A mower's 9.5 litre fuel tank has a folded sheet shell forming its top, front and bottom, with two end plates. What is missing is the wall that closes the rear and also fastens the tank to the machine. Quantity: 300 a year.

Datum: the middle of the tank's lower rear edge. The shell is 690 mm wide, 94 mm deep and 154 mm high, of 1.5 mm steel, and its end plates are set in 2 mm from its ends. Shell and end plates will be welded to this wall all round, fuel-tight. Behind it stands the flat front of a steel box with four M6 threads, 359 mm to each side of the datum, at heights of 22 and 80 mm. The rear 38 mm of the tank's depth rest on a frame tube, which carries the weight; the screws hold the tank back and keep it from tipping forward. Full, it weighs about 11 kg; allow 5 g of shaking. Petrol is inside, and rain and mud outside.

One flat sheet can be both wall and bracket, which saves separate lugs and their welds on a fuel tank. I cut it by laser from DC01, 1.52 mm thick, the same gauge as the shell, so the thin weld heats both sides alike.

Behind the shell the sheet is 692 mm wide, 1 mm over at each end, which leaves a ledge of 3 mm outside the end plates for their weld. Below 96 mm it widens to 746 mm, which forms an ear on each side for the two screws. Above that the ears are cut away.

Shaking gives 11 x 9.81 x 5 = 540 N. Forward, it acts at half the tank's height, 77 mm, and the weight of 108 N, 9 mm ahead of the tube, tips the tank the same way. About the lower screws, the upper two must hold (540 x 55 + 108 x 9) / 58 = 529 N, or 265 N each, which is little for M6. Between the screw's head and the end plate 9 mm of the ear are free; a strip 32 mm wide, held at both ends, bends there at about 100 MPa, and DC01 yields at 140 MPa or more. The four holes are 7 mm, to allow for the tank pulling slightly out of line in welding. The cut edges are brushed, because hands reach them. Powder coating follows welding.

The part in build123d (millimetres):

```python
"""Tank back, drawn lying flat: y runs up the tank and z forward, from the middle of the lower edge of the face against the box. The shell is welded to the other face."""

import math
from functools import cache
from build123d import *

SIDES = (1, -1)
T_SKIN = 1.52
RAIL = (38.1, 50.8, 2.5)
CLEAR = {3: 3.4, 4: 4.5, 5: 5.5, 6: 6.6, 8: 9, 10: 11, 12: 13, 16: 17}
RAIL_Z = 425
RAIL_TOP = RAIL_Z + RAIL[1] / 2
TANK_HALF = 345
TANK_H = 154
TANK_EAR = 28
TANK_SCREW_ZS = (22, 80)


def rounded(points, radii, closed=False):
    """A wire through the points, each corner rounded to its radius."""
    spans = []
    for k, (p, r) in enumerate(zip(points, radii)):
        if not r:
            spans.append((p, None, p))
            continue
        a, b = (points[k - 1] - p).normalized(), (points[(k + 1) % len(points)] - p).normalized()
        half = math.radians(a.get_angle(b)) / 2
        spans.append((p + a * (r / math.tan(half)), p + (a + b).normalized() * (r / math.sin(half) - r), p + b * (r / math.tan(half))))
    edges = []
    for (start, middle, end), following in zip(spans, spans[1:] + [spans[0] if closed else None]):
        if middle is not None:
            edges.append(Edge.make_three_point_arc(start, middle, end))
        if following and (following[0] - end).length > 1e-5:
            edges.append(Edge.make_line(end, following[0]))
    return Wire(edges)


def outline(*corners):
    """A face from corners (x, y) or (x, y, radius)."""
    if sum(a[0] * b[1] - a[1] * b[0] for a, b in zip(corners, corners[1:] + corners[:1])) < 0:
        corners = corners[::-1]
    return Face(rounded([Vector(*c[:2]) for c in corners], [c[2] if len(c) > 2 else 0 for c in corners], closed=True))


def both_sides(*corners):
    """Corners on the +x side, followed by their mirror images."""
    return [*corners, *((-c[0], *c[1:]) for c in reversed(corners) if c[0])]


def holes(d, *places):
    with Locations(*places):
        Circle(d / 2, mode=Mode.SUBTRACT)


TANK_SCREWS = [(s * (TANK_HALF + TANK_EAR / 2), RAIL_TOP + z) for s in SIDES for z in TANK_SCREW_ZS]


@cache
def make_tank_back():
    ear = TANK_SCREW_ZS[1] + 16
    with BuildPart() as part:
        with BuildSketch():
            add(outline(*both_sides((TANK_HALF + TANK_EAR, 0, 4), (TANK_HALF + TANK_EAR, ear, 8), (TANK_HALF + 1, ear), (TANK_HALF + 1, TANK_H))))
            holes(CLEAR[6] + 0.4, *[(x, z - RAIL_TOP) for x, z in TANK_SCREWS])
        extrude(amount=T_SKIN)
    return part.part


result = make_tank_back()
```
